The input gear of a planetary gearbox, carried on the end of a hub that the motor turns at up to 3,000 rpm. Distances run forward from the hub's end face, on which the gear seats.
- Hub end: a round seat of 8.02 mm to 2.9, then a 7.7 mm stub with two flats 5.51 apart, to 7.9.
- The gear must run true and take 4.4 N m at peak, in both directions, without play on the hub.
- It drives three 27-tooth planets, module 0.8, 20°, on a 36 mm circle, with teeth from 0.6 to 6.6. In a fixed 72-tooth ring the stage must give 5:1. Mesh play 0.08 mm, shared equally.
- A carrier's face lies at 8.3 and may come 0.2 nearer.
- Greased. Make 5,000 a year.

A 5:1 stage in a 72-tooth ring needs 72/4 = 18 teeth. At 7.5 mm wide they overlap the planets at both ends, so small axial shifts don't shorten the contact.

Centring and driving are kept apart. A ground 8 mm seat, 3 mm long and 0.02 mm tight on the hub, makes the gear run true. Beyond it, two broached flats 5.5 mm apart are 0.01 mm tight and carry the torque. Over about 4.3 mm of length, 4.4 N m presses their edges with some 210 MPa, without help from the seat. A cone joins the two shapes. The flats are about 2 mm in before the seat grips, so the gear is already lined up.

The seat leaves 2.2 mm of metal under the tooth roots. The gear is 16MnCr5, hobbed and case-hardened, with seat and faces ground afterwards.

The part in FreeCAD (millimetres):

```python
"""First sun. The stub's chamfered flats turn it into line, and are 2 mm in before the press seat grips."""

import FreeCAD as App
import Part
from FreeCAD import Vector
from math import acos, cos, degrees, radians, sin, sqrt, tan

SEAM = 0.3
MODULE, PRESSURE_ANGLE, THINNING = 0.8, 20, 0.04
SUN_TEETH = {1: 18, 2: 24}
SUN_W = {1: 7.5, 2: 11.2}
STUB_D, STUB_L = 8, 3  # the first sun's ground press seat, which centres it
DRIVE_D = 7.8
DRIVE_FLATS = 5.5

ORIGIN, Z = Vector(0, 0, 0), Vector(0, 0, 1)


def polar(radius, angle):
    return Vector(radius * cos(radians(angle)), radius * sin(radians(angle)), 0)


def revolved(*corners):
    """A half section of (radius, z), turned about z."""
    points = [Vector(r, 0, z) for r, z in corners]
    return Part.Face(Part.makePolygon(points + points[:1])).revolve(ORIGIN, Z, 360)


def spline(points):
    curve = Part.BSplineCurve()
    curve.interpolate(points)
    return curve.toShape()


def toothed(teeth, low, high, root, crest, thinning):
    """Involute flanks from radius low to high, joined by arcs through root and crest. A tooth lies on +x."""
    alpha = radians(PRESSURE_ANGLE)
    base = base_radius(teeth)
    half = 90 / teeth + degrees(tan(alpha) - alpha - thinning / (MODULE * teeth))
    radii = [low + (high - low) * (k / 4) ** 2 for k in range(5)]
    flank = [(r, half - degrees(tan(acos(base / r)) - acos(base / r))) for r in radii]
    up, down = [polar(r, -angle) for r, angle in flank], [polar(r, angle) for r, angle in flank]
    next_up = polar(low, 360 / teeth - flank[0][1])
    tooth = [
        spline(up),
        Part.Arc(up[-1], polar(crest, 0), down[-1]).toShape(),
        spline(down),
        Part.Arc(down[0], polar(root, 180 / teeth), next_up).toShape(),
    ]
    outline = [edge.rotated(ORIGIN, Z, 360 * k / teeth) for k in range(teeth) for edge in tooth]
    return Part.Face(Part.Wire(outline))


def base_radius(teeth):
    return polar(MODULE * teeth / 2, PRESSURE_ANGLE).x


def tip_d(teeth):
    return MODULE * (teeth + 2)


def spur(teeth, low, high):
    """A gear between two heights, the ends of its teeth chamfered to slide into mesh."""
    tip = tip_d(teeth) / 2
    outline = toothed(teeth, base_radius(teeth), tip, MODULE * (teeth / 2 - 1.25), tip, THINNING)
    gear = outline.translated(Vector(0, 0, low - 1)).extrude(Vector(0, 0, high - low + 2))
    blank = revolved((0, low), (tip - SEAM, low), (tip + SEAM, low + 2 * SEAM),
                     (tip + SEAM, high - 2 * SEAM), (tip - SEAM, high), (0, high))
    # the blank's seam lies in a gap, so that it splits no tooth
    return gear.common(blank.rotated(ORIGIN, Z, 180 / teeth))


def two_flats():
    r, y = DRIVE_D / 2, DRIVE_FLATS / 2
    x = sqrt(r ** 2 - y ** 2)
    return Part.Face(Part.Wire([
        Part.Arc(Vector(x, -y, 0), Vector(r, 0, 0), Vector(x, y, 0)).toShape(),
        Part.LineSegment(Vector(x, y, 0), Vector(-x, y, 0)).toShape(),
        Part.Arc(Vector(-x, y, 0), Vector(-r, 0, 0), Vector(-x, -y, 0)).toShape(),
        Part.LineSegment(Vector(-x, -y, 0), Vector(x, -y, 0)).toShape(),
    ]))


seat = STUB_D / 2
sun = spur(SUN_TEETH[1], 0, SUN_W[1])
sun = sun.cut(revolved((0, 0), (seat + SEAM, 0), (seat, SEAM), (seat, STUB_L), (0, STUB_L + seat)))
sun = sun.cut(two_flats().extrude(Vector(0, 0, SUN_W[1])))

result = sun.removeSplitter()
Part.show(result)
```
